We need a nut for the hand-turned adjusting screws of a welding carriage, 800 pieces a year. Each machine has two saddles, and each saddle has one nut for width and one for height.

The screw is Tr12 × 2 steel. It passes through the aluminium saddle in a 13 mm hole, with its axis 8 mm below an open, flat face of the saddle. From that face you may take a pocket up to 22 mm across and 17 mm deep, centred on the screw. Nothing may stand proud of the face, because a channel floor passes 1 mm away.

The worst load is the height screw, which carries a loaded head of about 50 N. The screw runs in a bush at its far end, so its line and the saddle's will never agree exactly, and the nut must not make it bind. Grease is available, and some dust gets in.

Binding matters more here than strength. A barrel nut solves it: a plain cylinder that lies across the screw, free to turn in its bore until it lines up in one plane. Play takes up the small error in the other. The screw itself then keeps it in, so it needs no fastener.

The barrel is 16 mm long, which centres the thread 8 mm below the saddle's face. Its diameter is 20 mm less 0.04 mm of play, with 0.4 mm chamfers for entry. It is turned from phosphor bronze, which runs well on a steel screw, then drilled and tapped across with a trapezoidal tap.

At least 16 mm of thread is engaged, or eight turns. Their flank area is about π × 11 × 1 × 8 = 276 mm², so 50 N gives 0.2 MPa and wear should be slow.

The model, in CadQuery:

```python
"""Slide nut."""

import cadquery as cq

LEAD_IN = 0.4
PLAY = 0.04
SCREW_D = 12
NUT_D = 20
NUT_L = 16

# A barrel nut, tapped Tr12 x 2 along z; it turns in the saddle to suit its screw, which keeps it in
nut = (
    cq.Workplane("XZ")
    .circle((NUT_D - PLAY) / 2)
    .extrude(NUT_L / 2, both=True)
    .edges("%CIRCLE")
    .chamfer(LEAD_IN)
    .cut(cq.Workplane("XY").circle(SCREW_D / 2).extrude(NUT_D, both=True))
)

result = nut
```
